Back half of a toy robot's body. Datum: x from the middle, y back from the seam plane, z up from the floor.

- **Front shell:** seam half-width 48 mm at z 19, 38 at z 88 to 99, 50 at z 146, 42 at z 206. A lip 0.9 thick and 1.4 high enters from it, its outer face 1.1 mm inside the flank. Bosses for 2.6 x 10 screws end at y -13, at (x, z) = (±34, 192) and (0, 41).
- **Arms:** 12 mm pegs on the seam at z 182.5; the boss face is at x ±51.3. A 2 mm cord friction ring bears inside at x ±49.3.
- **Head:** 43.7 mm spigot, and below it a 52 mm flange from z 207.8 to 210.3 with a 3.3 mm notch at the back; the body's top is at z 212.5. The head must not turn.
- **Base plate:** z 4.5 to 6.3, held at the heel. A cord pull presses it back with 70 N.
- **Cord:** 3.4 mm, plugs already fitted, leaves at x 0, z 25.5 in a 5.2 mm coil whose inner turn, at y 36, is 6.8 mm.
- Indoor use, 0.9 m drops, dark sci-fi relief; 100,000 a year.

The shell has to close over arms, head, base and cord in one movement from behind, so every seat is open toward the seam. ABS takes the drops and the fine relief, and 100,000 a year pays for an injection mould. Walls are 2 mm, and the flanks lean in 2.5 degrees for release.

Three 8 mm tubes reach forward to the bosses, with 5.4 mm wells that hide the screw heads above a 2 mm floor. The 70 N acts low on the heel, so the bottom screw carries 70 x 187/151 = 87 N; its thread needs a pull test.

The shoulder half bores are 12.3 mm, with ramps inside that squeeze the friction rings as the shells meet. A key at the neck enters the head's notch. Two pairs of ledges form a 2.1 mm groove for the base plate.

The cord's plugs cannot pass a hole, so a slot runs from the 5.4 mm guard bore down through the heel. The coil's wide turn catches behind the bore.

CAD program (build123d, mm):

```python
"""Rear shell."""

from functools import cache
from math import cos, pi, radians, sin, tan
from build123d import *

FRONT, REAR = -1, 1
BACK = (0, 1, 0)
WALL = 2.0  # trunk
RIB = 1.5
DRAFT = 1.0
FINE_DRAFT = 0.6  # ribs, bosses and bores
PLAY = 0.15  # a side, between mouldings
LIP, LIP_HIGH = 0.9, 1.4
CLEAR = 2.9
WELL = 5.4
RIM_Z, CHEST_TOP, EDGE = 2.5, 206, 1.4
TRUNK_SIDE = [(48.5, -6), (48, 19.3), (45.6, 20.5), (44.6, 33.4), (42.7, 34.8), (38.2, 88), (38.2, 98.6), (41.5, 102), (41.5, 107), (39, 110.3), (45.3, 142), (50, 146.2), (41.7, 206, 47.5, 176), (40.5, 212)]
TRUNK_FACE = {  # (depth from the seam, z)
    FRONT: [(61.8, 3.2), (62.5, 9), (60.3, 19.2, 3), (53.3, 20.2), (50, 28.8), (45, 34.6), (43.2, 35.2), (37, 88), (37, 98.6), (39.6, 102), (39.6, 107), (37.6, 110.3), (44.6, 142.4), (47.8, 145.2), (35, 194.6, 44.2, 170), (28.3, 205.6)],
    REAR: [(47.5, 3.05), (47, 19.3), (45.8, 20.4), (45.4, 33.4), (44.4, 34.6), (35, 89, 42, 62), (35, 98.6), (37.6, 102), (37.6, 107), (35, 110.3), (39.5, 146), (37.2, 200.4, 39.2, 174), (24.3, 205.7)],
}
TRUNK_DRAFT = {FRONT: 4, REAR: 2.5}
LEG_GAP, SHIN = 10.4, (36, 87)
LEG_GROOVE = {FRONT: [(53, -6), (52, 17), (38.6, 35), (34, 82), (40, 85.5), (70, 86), (70, -6)], REAR: [(49, 19.6), (42, 20.4), (41.4, 34), (33.2, 85), (40, 86.5), (70, 87), (70, 19)]}
NECK_R = 29
NECK_TOP = 212.5
NECK_BORE = 22
SHOULDER_Z, SHOULDER_X, SHOULDER_R = 182.5, 51.3, (22, 19.4)
BODY_SCREWS = [(-34, 192), (34, 192), (0, 41)]
BODY_JOINT_Y = -13  # where the screw wells meet the bosses
LOW, HIGH, BEVEL = 0.7, 1.2, 35
POCKET_X, POCKET_W = 20.3, 19.6
POCKET_FACE = [(20, 198), (38.2, 196.4), (52.4, 176), (48.6, 169.8), (20, 166)]
ANKLE_BEAD = (47.8, 24.4, 3.2, {FRONT: (9, 12.5), REAR: (2.5, 6)})
YOKE = [(38.2, 146.5), (42.4, 146.5), (37.4, 199.6, 41.2, 174), (14.2, 199.6), (14.2, 192.4), (35.8, 175, 29.6, 186.6)]
YOKE_HIGH = 1.9
BACK_BADGE, NAPE_PLATE = [(-7.4, 194), (-5.2, 198.4), (5.2, 198.4), (7.4, 194)], (0, 196.6, 27, 10.8)
VALVE_BLOCK = [(-10.8, 191), (-10.8, 178.7), (-6.8, 169.7), (-3.6, 155), (3.6, 155), (6.8, 169.7), (10.8, 178.7), (10.8, 191)]
BLOCK_PIPES, BLOCK_STUDS = [(0, 159.5, 193), (-6.4, 172, 188.5), (6.4, 172, 188.5)], [(3, 168.5), (3, 163)]
BACK_BARS, BACK_BUTTON = (150.8, 144.3), (0, 135.2, 5.6)
TANK_X, TANK_Y, TANK_R, TANK_Z = 22.6, 37, 12.4, (140, 146, 166.5)
TANK_FINS, TANK_FIN_Z = (-7.2, -2.4, 2.4, 7.2), (127, 124, 124, 127)
HOSE_AT, HOSE_BEND, HOSE_R, HOSE_RIBS = (10.6, 173.2), 12, 3.3, 7
ARCH, ARCH_RIBS = (110.4, 17.6), 6
CALF, CALF_RIBS = (21, 53.6, 13, 29), (55, 58.8, 62.6, 66.4)
SEAT_PLATE, GROOVE_STUD = [(5.6, 86), (14.6, 86), (13.4, 81), (5.6, 79)], (3.4, 34.6, 75)
CORD_D, CORD_Z = 3.4, 25.5
GUARD_D = 5.2
GUARD_WIRE = 0.7
GUARD_Y = 36
GUARD_PITCH = 0.8
CORD_SLOT = CORD_D + 0.2  # the cord is laid in through the heel, with its plugs on
FLANGE_T = 2.6
NECK_KEY = 3
RING_RAMP = (0.3, 1)  # depth and length of the ramps that lead a friction ring in, in cords
ARM_PEG = 12
ARM_RING = 2
PLATE_Z, PLATE_TOP = 4.5, 6.3


def outline(points):
    with BuildSketch() as sketch:
        with BuildLine():
            for a, b in zip(points, [*points[1:], points[0]]):
                if len(b) == 4:
                    ThreePointArc(a[:2], b[2:], b[:2])
                else:
                    Line(a[:2], b[:2])
        make_face()
        for u, v, radius in (p for p in points if len(p) == 3):
            fillet(sketch.vertices().sort_by_distance((u, v, 0))[0], radius)
    return sketch.sketch


def shapes(*items, pair=False):
    """Discs (u, v, d), rectangles (u, v, w, h[, r]) and outlines; pair adds their mirror images."""
    with BuildSketch() as sketch:
        for item in items:
            if isinstance(item, list):
                add(outline(item))
                continue
            with Locations(item[:2]):
                if len(item) == 3:
                    Circle(item[2] / 2)
                elif len(item) == 4:
                    Rectangle(*item[2:])
                else:
                    RectangleRounded(*item[2:])
        if pair:
            mirror(about=Plane.YZ)
    return sketch.sketch


def inset(profile, by):
    if not by:
        return profile
    with BuildSketch() as sketch:
        add(profile)
        offset(amount=-by, kind=Kind.INTERSECTION)
    return sketch.sketch


def band(profile, outer, inner):
    """The strip between two insets of a profile."""
    return inset(profile, outer) - inset(profile, inner)


def prism(profile, plane, start, end, taper=0, edge=0):
    """An extrusion that narrows toward its end, whose rim is rounded by edge."""
    if (taper or edge) and len(profile.faces()) > 1:
        return Compound([prism(face, plane, start, end, taper, edge) for face in profile.faces()])
    with BuildPart() as part:
        extrude(profile, abs(end - start), dir=(0, 0, 1))
        if taper:
            draft(part.faces().filter_by(Axis.Z, reverse=True), Plane.XY, taper)
        if edge:
            fillet(part.edges().group_by(Axis.Z)[-1], edge)
        if end < start:
            mirror(about=Plane.XY, mode=Mode.REPLACE)
    return part.part.moved(plane.offset(start).location)


def along_x(profile, x0, x1, taper=0, edge=0):
    return prism(profile, Plane.YZ, x0, x1, taper, edge)


def along_y(profile, y0, y1, taper=0, edge=0):
    return prism(profile, Plane.XZ, -y0, -y1, taper, edge)


def along_z(profile, z0, z1, taper=0, edge=0):
    return prism(profile, Plane.XY, z0, z1, taper, edge)


def brick(x0, x1, y0, y1, z0, z1, taper=0):
    """A block that narrows toward z1."""
    return along_z(shapes(((x0 + x1) / 2, (y0 + y1) / 2, abs(x1 - x0), abs(y1 - y0))), z0, z1, taper)


def leaning(side, a0, a1, lean0, lean1):
    """(y, height) corners of a layer of a half shell, whose faces rise (1) or fall (-1) from the seam by their draft."""
    rise = tan(radians(FINE_DRAFT))
    return [(side * y, a + lean * y * rise) for y, a, lean in ((-10, a0, lean0), (70, a0, lean0), (70, a1, lean1), (-10, a1, lean1))]


def layer(side, z0, z1, lean0=1, lean1=-1):
    return along_x(outline(leaning(side, z0, z1, lean0, lean1)), -70, 70)


def upright(side, x):
    """All between two end faces at -x and x that lean in from the seam."""
    return along_z(outline([(a, y) for y, a in leaning(side, -x, x, 1, -1)]), -300, 300)


def turned(points, at=(0, 0, 0), way=(0, 0, 1)):
    """A revolve of an outline of (radius, height) about the line from at along way."""
    with BuildPart() as part:
        with BuildSketch(Plane.XZ):
            add(outline(points))
        revolve(axis=Axis.Z)
    return part.part.moved(Plane(at, z_dir=way).location)


def peg(tip, root, d, taper=0):
    """A pin, boss or bore, d across at its tip and wider toward its root."""
    way = Vector(root) - Vector(tip)
    return turned([(0, 0), (d / 2, 0), (d / 2 + way.length * tan(radians(taper)), way.length), (0, way.length)], tip, way)


def bead(a, b, r):
    """A rod with round ends."""
    way, q = Vector(b) - Vector(a), r * sin(pi / 4)
    return turned([(0, -r), (r, 0, q, -q), (r, way.length), (0, way.length + r, q, way.length + q)], a, way)


def dowel(root, way, d, long, taper=0):
    """A pin with a lead-in at its tip, behind which it is d across."""
    return turned([(0, -0.5), (d / 2 + (long - d / 3 + 0.5) * tan(radians(taper)), -0.5), (d / 2, long - d / 3), (d / 3.5, long), (0, long)], root, way)


def both(*solids):
    """The solids and their mirror images on the other side."""
    return [*solids, *(s.mirror(Plane.YZ) for s in solids)]


def common(first, *others):
    with BuildPart() as part:
        add(first)
        for other in others:
            add(other, mode=Mode.INTERSECT)
    return part.part


def less(first, *others):
    with BuildPart() as part:
        add(first)
        add(list(others), mode=Mode.SUBTRACT)
    return part.part


def facing(points, side):
    """An outline of (depth, z) as (y, z) on the front or the rear."""
    return outline([(side * p[0], p[1], *((side * p[2], p[3]) if len(p) == 4 else p[2:])) for p in points])


@cache
def side_view(side, wall=0):
    """The trunk's half as seen from the side; with a wall, the room in it, which is open at the seam and below."""
    face = TRUNK_FACE[side]
    foot = [(-6, -6), (face[0][0], -6)] if wall else [(-6, RIM_Z), (0, RIM_Z)]
    return inset(facing([*foot, *face, (0, CHEST_TOP), (-6, CHEST_TOP)], side), wall)


@cache
def front_view(wall=0):
    return inset(outline([(-20, TRUNK_SIDE[0][1]), *TRUNK_SIDE, (-20, TRUNK_SIDE[-1][1])]), wall)


@cache
def flank(side, wall=0):
    """All that lies within the left flank, which leans in from the seam."""
    way = Vector(-tan(radians(TRUNK_DRAFT[side])), side, 0)
    with BuildPart() as part:
        extrude(Pos(way * -2) * (Plane.XZ * front_view(wall)), 75, dir=way)
    return part.part


@cache
def face_y(side, z):
    """Where the front or back lies at a height."""
    box = (side_view(side) & shapes((0, z, 200, 0.002))).bounding_box()
    return box.min.X if side == FRONT else box.max.X


def on_face(side, x, z, out=0):
    return Vector(x, face_y(side, z) + side * out, z)


@cache
def face_block(side, out):
    return along_x(side_view(side), -60, 60).moved(Pos(0, side * out, 0))


def raised(side, profile, high):
    return common(along_y(profile, side * 15, side * 70), face_block(side, high))


def sunk(side, profile, level):
    return less(along_y(profile, side * 15, side * 70), face_block(side, level))


def pad(side, item, high):
    """A plate with bevelled edges on the front or back."""
    if not isinstance(item, list) and len(item) == 4:
        x, z, w, h = item
        item = [(x - w / 2, z - h / 2), (x + w / 2, z - h / 2), (x + w / 2, z + h / 2), (x - w / 2, z + h / 2)]
    levels = [p[1] for p in item] if isinstance(item, list) else [item[1] - item[2] / 2, item[1] + item[2] / 2]
    low, top = on_face(side, 0, min(levels)), on_face(side, 0, max(levels))
    stretch = (top - low).length / (top.Z - low.Z)
    plane = Plane(low, x_dir=(1, 0, 0), z_dir=Vector(1, 0, 0).cross(top - low))
    flat = [(p[0], (p[1] - low.Z) * stretch, *p[2:]) for p in (item if isinstance(item, list) else [item])]
    crown = side * (face_y(side, (low.Z + top.Z) / 2) - (low.Y + top.Y) / 2)
    return prism(shapes(flat if isinstance(item, list) else flat[0]), plane, side * 0.1, -side * (high + max(crown, 0) * 0.7), BEVEL)


def rib(side, a, b, r, out=-0.3):
    """A half-round rib between two places (x, z) on the front or back."""
    return bead(on_face(side, *a, out), on_face(side, *b, out), r)


def piping(side, corners, r, out=-0.1):
    """A bead along a row of places."""
    return [rib(side, a, b, r - 0.04 * (k % 2), out) for k, (a, b) in enumerate(zip(corners, corners[1:]))]


def tank(wall):
    low, widest, top = TANK_Z
    r = TANK_R - wall
    return turned([(0, low + wall - 0.6), (r - 0.8, low + wall), (r, widest), (3.4 - wall / 2, top - wall, r - 2.6, widest + 11.4 - wall / 2), (0, top - wall + 0.3)], (TANK_X, TANK_Y - wall / 2, 0))


def hose_path():
    """Places along the left hose: down from the valve block into the tank."""
    x, z = HOSE_AT
    turns = [radians(90 * k / HOSE_RIBS) for k in range(1, HOSE_RIBS + 1)]
    return [((x + HOSE_BEND * sin(t), z + HOSE_BEND * cos(t)), (cos(t), 0, -sin(t))) for t in turns] + [((x + HOSE_BEND, z - 2.7 * k), (0, 0, -1)) for k in (1, 2)]


def corner_edges(part, side):
    """The long edges between a flank and the front or back."""
    return [e for e in part.edges() if e.center().X > 30 and side * e.center().Y > 25 and e.bounding_box().size.Z > 8.1]


@cache
def trunk_form(side, wall=0):
    """One half of the trunk without its relief, or the room that a wall leaves in it."""
    x0 = SHOULDER_X - 14
    with BuildPart() as form:
        add(along_x(side_view(side, wall), 0, 60))
        add(flank(side, wall), mode=Mode.INTERSECT)
        if not wall:
            fillet([e for e in corner_edges(form, side) if side == REAR or not SHIN[0] < e.center().Z < SHIN[1] + 10], EDGE)
        if not wall and side == FRONT:
            with BuildPart(mode=Mode.PRIVATE) as shin:
                add(common(form.part, brick(-1, 60, -70, 10, *SHIN)))
                fillet(corner_edges(shin, side), EDGE)
            add(brick(-1, 60, -70, 10, *SHIN), mode=Mode.SUBTRACT)
            add(shin.part)
        add(common(turned([(0, x0), (SHOULDER_R[0] - wall, x0), (SHOULDER_R[1] - wall, SHOULDER_X + 0.5), (0, SHOULDER_X + 0.5)], (0, 0, SHOULDER_Z), (1, 0, 0)), upright(side, SHOULDER_X - wall)))
        if side == FRONT:
            add(common(along_x(inset(facing(POCKET_FACE, side), wall), 0, 40), along_y(shapes((POCKET_X, 182, POCKET_W + 1 - 2 * wall, 50)), -22, -60, DRAFT)))
        else:
            add(tank(wall))
        groove = along_y(shapes((0, 40, LEG_GAP + 1.6 + 2 * wall, 130)), side * 72, side * 25, DRAFT)
        add(common(groove, along_x(inset(facing(LEG_GROOVE[side], side), -wall), -10, 10)), mode=Mode.SUBTRACT)
        mirror(about=Plane.YZ)
        neck = peg((0, 0, NECK_TOP + 1), (0, 0, CHEST_TOP - 4), 2 * (NECK_R - wall))
        add(common(neck, layer(side, CHEST_TOP - 10, NECK_TOP - wall)))
        add(brick(-70, 70, side * -0.5 * wall, side * -40, -20, 230), mode=Mode.SUBTRACT)
    return form.part


def seam_strip(outer, inner, y0, y1):
    """The lip or its rebate, down both flanks."""
    return both(along_y(band(front_view(), outer, inner) & shapes((50, 85, 40, 148)), y0, y1))


def limb_bearings(side, face, z, d, cord):
    """Half bores for two limbs' pegs. Ramps on the inside of the wall, round the bore and along the seam, squeeze each friction ring as the shells close."""
    r, x, (deep, long) = d / 2 + PLAY, face - WALL, [cord * size for size in RING_RAMP]
    hole = turned([(0, x - 1), (r + deep + 0.1, x - 1), (r + deep + 0.1, x - 0.1), (r, x + deep), (r, face + 5), (0, face + 5)], (0, 0, z), (1, 0, 0))
    ramp = along_z(outline([(x - 1, -side), (x + deep, -side), (x + deep, 0), (x - 0.1, side * long), (x - 1, side * long)]), z - r - cord - 1, z + r + cord + 1)
    return both(hole + ramp)


def trunk_openings(side):
    """The neck's bore and the shoulder bearings."""
    return [peg((0, 0, NECK_TOP + 1), (0, 0, NECK_TOP - WALL - 1), 2 * NECK_BORE), *limb_bearings(side, SHOULDER_X, SHOULDER_Z, ARM_PEG, ARM_RING)]


def key_plan(side, play=0):
    """A neck key from above, which tapers toward the neck's axis; with play, its notch."""
    half, tip = NECK_KEY / 2 + play, NECK_BORE + PLAY - play
    return outline([(-half, side * tip), (half, side * tip), (half + 0.6, side * NECK_R), (-half - 0.6, side * NECK_R)])


def neck_key(side):
    return along_z(key_plan(side), NECK_TOP - WALL + 0.4, NECK_TOP - WALL - PLAY - FLANGE_T)


def base_ledges(side):
    """The groove that holds the base plate, across the toes or heels; its mouth leads the plate in."""
    y, ledges = side * face_y(side, PLATE_Z) - WALL, []
    for reach, back, face, lead in ((2, RIM_Z + 0.8, PLATE_Z - PLAY, -0.2), (2.6, PLATE_TOP + 1.8, PLATE_TOP + PLAY, 0.4)):
        corners = [(y + 1, back), (y - reach, back), (y - reach, face + lead), (y - reach + 0.7, face), (y + 1, face)]
        ledges.append(along_x(facing(corners, side), LEG_GAP / 2 + WALL + 2, 40))
    return ledges


def ankle_bead(side):
    x, z, r, lengths = ANKLE_BEAD
    thick, thin = lengths[side]
    knob = turned([(0, 0), (r, 0), (r - 0.2, thick, 0.8), (1.9, thick + 0.05), (1.8, thin, 1.2), (0, thin)], (x, 0, z), (0, side, 0))
    return knob + along_y(shapes((x - 2.1, z, 3.4, 4.6)), 0, side * (thick - 1), DRAFT)


def back_relief():
    z, r = ARCH
    arch = outline([(r, z), (-r, z, 0, z + r)])
    features = [raised(REAR, band(arch, 0, 1.4), HIGH), pad(REAR, BACK_BUTTON, LOW), pad(REAR, VALVE_BLOCK, HIGH), raised(REAR, shapes(YOKE, pair=True), YOKE_HIGH), raised(REAR, shapes(NAPE_PLATE), LOW), *piping(REAR, BACK_BADGE, 0.7, LOW - 0.1)]
    features += [rib(REAR, (x, z0), (x, z1), 1.2, 0.7) for x, z0, z1 in BLOCK_PIPES] + [rib(REAR, (-3.8, z), (3.8, z), 1.1) for z in BACK_BARS]
    features += [raised(REAR, shapes(*[(x, z, 1.8) for x, z in BLOCK_STUDS], pair=True), HIGH + 0.9)]
    for k in range(1, ARCH_RIBS + 1):
        rise = 1 + 2.2 * k
        features.append(rib(REAR, (-((r - 2.8) ** 2 - rise**2) ** 0.5, z + rise), (((r - 2.8) ** 2 - rise**2) ** 0.5, z + rise), 0.7))
    pairs = [rib(REAR, (CALF[0] - 4.6, z), (CALF[0] + 4.6, z), 1.0, 0.4) for z in CALF_RIBS] + [pad(REAR, SEAT_PLATE, LOW), pad(REAR, CALF, LOW - 0.2), ankle_bead(REAR), dowel(GROOVE_STUD, BACK, 1.6, 1.1)]
    pairs += [bead(on_face(REAR, TANK_X + dx, z, -0.6), on_face(REAR, TANK_X + dx, TANK_Z[0] + 0.5, 0.3), 1.8) for dx, z in zip(TANK_FINS, TANK_FIN_Z)]
    for (x, z), way in hose_path():
        at = on_face(REAR, x, z, -0.9)
        pairs.append(turned([(0, -1.9), (HOSE_R - 0.6, -1.9), (HOSE_R - 0.6, -1), (HOSE_R - 0.6, 1, HOSE_R + 0.2, 0), (HOSE_R - 0.6, 1.9), (0, 1.9)], at, way))
    return features + both(*pairs)


def screw_wells():
    return [peg((x, BODY_JOINT_Y + WALL, z), (x, 50, z), WELL, FINE_DRAFT) for x, z in BODY_SCREWS]


def cord_way(wall=0):
    """The cord guard's bore and the slot from it down through the heel; with a wall, what surrounds them."""
    y = GUARD_Y + GUARD_WIRE + 1.5 * GUARD_PITCH + 0.1
    slot = along_y(shapes((0, CORD_Z / 2 - 1, CORD_SLOT + 0.3 + wall, CORD_Z + 2)), 52, y - 1, FINE_DRAFT)
    return [peg((0, y - (not wall), CORD_Z), (0, 50, CORD_Z), GUARD_D + 0.2 + 2 * wall, FINE_DRAFT * bool(wall)), slot]


with BuildPart() as shell:
    add(trunk_form(REAR))
    add(back_relief())
    add([trunk_form(REAR, WALL), *seam_strip(WALL - LIP - 0.1, WALL + 1, -1, LIP_HIGH + 0.2)], mode=Mode.SUBTRACT)
    tubes = [peg((x, BODY_JOINT_Y, z), (x, 50, z), WELL + 2.6, FINE_DRAFT) for x, z in BODY_SCREWS]
    add([less(tube, sunk(REAR, shapes((0, 120, 90, 210)), -1), brick(-6, 6, 39.3, 60, 0, 60)) for tube in tubes])
    add([common(part, trunk_form(REAR, WALL - 0.5)) for part in (cord_way(RIB)[0], neck_key(REAR))] + both(*base_ledges(REAR)))
    holes = [peg((x, BODY_JOINT_Y - 1, z), (x, 0, z), CLEAR) for x, z in BODY_SCREWS]
    add(screw_wells() + holes + cord_way() + trunk_openings(REAR), mode=Mode.SUBTRACT)

result = shell.part
```
